This is the rear cover of a low tug, removed whenever the battery pack is drawn out backwards. Heights are from the ground, y from the centreline, and x runs forward. It screws to side walls with outer faces at y = ±268.5, by M4 threads at x = -215 and heights 48, 92 and 215. The side covers begin at a seam that leans forward 12° from x = -195 at height 30, and a lid starts at 283. Screw heads on the pack reach back to x = -288. The rear face carries 32 mm round sockets at (y, height) = (-215, 190), (215, 190) and (218, 135), a 22 mm switch at (160, 190), and a 0.8 kg scanner at y = 155. The scanner has M5 screws 56 mm apart at heights 50 and 78, and a lead at 79. Forty are made yearly.

The cover has to come off in one straight pull, so I make it a U that is open to the front. Six screws hold it, three a side, and nothing hooks behind the chassis.

It is a single strip of 1.52 mm DC01, laser cut flat with all its holes, then rolled at two corners to 25 mm outside radius. The rear face stands at x = -300, which leaves about 10 mm behind the pack's screw heads.

The front edges follow the seam's 12° lean and stop 1 mm short of it, so paint and tolerance don't make the covers touch. The strip runs from 30 to 282 mm high, also 1 mm under the lid.

The walls belong to a welded chassis and scatter a little. The M4 screws therefore get 5.5 mm holes, a size larger than usual. Black powder coat follows welding to the plate that closes its top.

CAD program (OpenSCAD, mm):

```openscad
// Tail cover.

$fn = 96;

T16 = 1.52;
CLEAR_M5 = 5.5;
SOCKET_HOLE = 32.5;
BUTTON_HOLE = 22.5;
TUG_X = -300;
TUG_HALF = 270;
TUG_R = 25;
SKIRT_Z = 30;
LID_Z = 283;
SEAM = 1;
STRIPE_X = -195;
STRIPE_ANGLE = 12;
COVER_SCREWS = [[-215, 48], [-215, 92], [-215, 215]];
TAIL_EYE_Y = 155;
TAIL_EYE_HOLES = [[56, 78], [56, 50]];
TAIL_EYE_LEAD_Z = 79;
TAIL_SOCKET = [-215, 190];
TAIL_CHARGE = [215, 190];
TAIL_SWITCH = [160, 190];
TAIL_PENDANT = [218, 135];
SIDES = [-1, 1];
eps = 0.1;

// The slanted seam between the tail cover and the side cover.
function stripe_x(z, offset = 0) =
    STRIPE_X + offset + (z - SKIRT_Z) * tan(STRIPE_ANGLE);

// For the sockets, the switch, and the tail scanner's screws and lead: y, z and diameter.
tail_holes = [
    for (spot = [TAIL_SOCKET, TAIL_CHARGE, TAIL_PENDANT]) [spot[0], spot[1], SOCKET_HOLE],
    [TAIL_SWITCH[0], TAIL_SWITCH[1], BUTTON_HOLE],
    for (hole = TAIL_EYE_HOLES, side = SIDES)
        [TAIL_EYE_Y + side * hole[0] / 2, hole[1], CLEAR_M5],
    [TAIL_EYE_Y, TAIL_EYE_LEAD_Z, 16]
];

// The tug's tail in plan, drawn in by inset and cut off square at open_x.
module tail_outline(open_x, inset = 0) {
    hull() {
        for (side = SIDES)
            translate([TUG_X + TUG_R, side * (TUG_HALF - TUG_R)])
                circle(r = TUG_R - inset);
        translate([TUG_X + TUG_R, inset - TUG_HALF])
            square([open_x - TUG_X - TUG_R, 2 * (TUG_HALF - inset)]);
    }
}

// A band round the tug's tail, open at open_x.
module u_band(open_x, z0, z1) {
    translate([0, 0, z0])
        linear_extrude(height = z1 - z0)
            difference() {
                tail_outline(open_x);
                tail_outline(open_x + 1, T16);
            }
}

// Everything in front of the slanted seam.
module beyond_stripe(offset) {
    z0 = SKIRT_Z - 1;
    z1 = LID_Z + 1;
    rotate([90, 0, 0])
        linear_extrude(height = 2 * TUG_HALF + 2, center = true)
            polygon([
                [stripe_x(z0, offset), z0],
                [10, z0],
                [10, z1],
                [stripe_x(z1, offset), z1]
            ]);
}

difference() {
    u_band(0, SKIRT_Z, LID_Z - SEAM);
    beyond_stripe(-SEAM);

    for (screw = COVER_SCREWS)
        translate([screw[0], 0, screw[1]])
            rotate([90, 0, 0])
                cylinder(d = CLEAR_M5, h = 2 * TUG_HALF + 2, center = true);

    for (hole = tail_holes)
        translate([TUG_X - eps, hole[0], hole[1]])
            rotate([0, 90, 0])
                cylinder(d = hole[2], h = T16 + 2 * eps);
}
```
